Copper contact leaves lose their grip when they run warm. Design a spring that lies on the outside of each leaf and keeps it pressed on a 6.35 mm switch blade or busbar with 90 N.

Distances run outward from the edge of the copper bar that carries the leaf; heights are from that bar's face. The leaf is 50 mm wide and 2.5 thick. It lies flat on the bar for 28 mm behind the edge, held by two 6 mm rivets, 26 mm apart and 15 behind the edge. The same rivets can hold your part.

Beyond the edge the leaf bows outward, its outer side reaching a height of 5 mm at 16 mm out. It comes back to make contact between 34 and 44 mm out, where its outer side is at 2.5 mm again. Your force belongs there, and the bow must stay free to flex.

Indoor air, beside copper carrying 600 A. Yearly need: 30,000.

The force has to last beside warm copper, so the spring is stainless 301 spring strip, which keeps its temper there and needs no plating.

It lies flat on the leaf's root under the same two rivets. It then arches over the bow and comes down at 39 mm, the middle of the contact land. At 16 mm out its underside is about 2.5 mm above the leaf, so the bow can flex without touching.

The strip is 1.6 mm thick and 44 mm wide, a little narrower than the leaf. With 90 N acting 54 mm from the rivets, the bending stress across their holes is about 360 MPa, low for hard strip, so the spring should not take a set.

The bends have a 6.5 mm inside radius, about four thicknesses, because hard strip cracks in tight ones.

At 30,000 a year it comes from a progressive die that pierces, cuts and forms it. The program draws the spring as fitted, with a blade in place; made to that shape, it would press with nothing. So the die overbends it until its free tip stands about 1.6 mm nearer the bar than drawn: 90 × 54³ / (3 × 193,000 × 15.0), with the strip's stiffness in MPa and its section's second moment in mm⁴. That preload gives the 90 N once the spring is riveted down and a blade is in. The die is trimmed by the force measured with the tip held at its drawn height.

CAD program (CadQuery, mm):

```python
"""Backing spring, drawn as fitted, with a blade in place; the free shape is overbent.
y = 0 is the edge of the copper bar, and -y runs outward; z = 0 is the bar's face."""

import cadquery as cq

RIVET_HOLE = 6.2
LEAF_T = 2.5
BACKING_T = 1.6
JAW_ROOT = 28
JAW_LAND = (34, 44)
JAW_RIVET = (13, 15)


def bent(plane, points, t, width, radius):
    """Sheet, t thick, on the left of a line through the points, width wide, centred on the plane."""
    line = [cq.Vector(*p) for p in points]
    along = [(b - a).normalized() for a, b in zip(line, line[1:])]
    left = [cq.Vector(-d.y, d.x) for d in along]
    corners = list(zip(left[:1] + left, left + left[-1:]))
    other = [p + (m + n) * (t / (1 + m.dot(n))) for p, (m, n) in zip(line, corners)]
    turns_left = [m.cross(n).z > 0 for m, n in corners[1:-1]]
    sheet = cq.Workplane(plane).polyline(line + other[::-1]).close().extrude(width / 2, both=True)
    for p, q, turn in zip(line[1:], other[1:], turns_left):
        for corner, outer in ((p, turn), (q, not turn)):
            place = cq.Plane.named(plane).toWorldCoords((corner.x, corner.y)).toTuple()
            sheet = sheet.edges(cq.selectors.NearestToPointSelector(place)).fillet(radius + t * outer)
    return sheet


t = BACKING_T

path = [(-sum(JAW_LAND) / 2, LEAF_T), (-16, LEAF_T + 5), (5, LEAF_T), (JAW_ROOT, LEAF_T)]
spring = bent("YZ", path, t, 44, 4 * t + 0.1)

rivets = (
    cq.Workplane("XY")
    .pushPoints([(side * JAW_RIVET[0], JAW_RIVET[1]) for side in (-1, 1)])
    .circle(RIVET_HOLE / 2)
    .extrude(LEAF_T + 2 * t)
)

result = spring.cut(rivets)
```
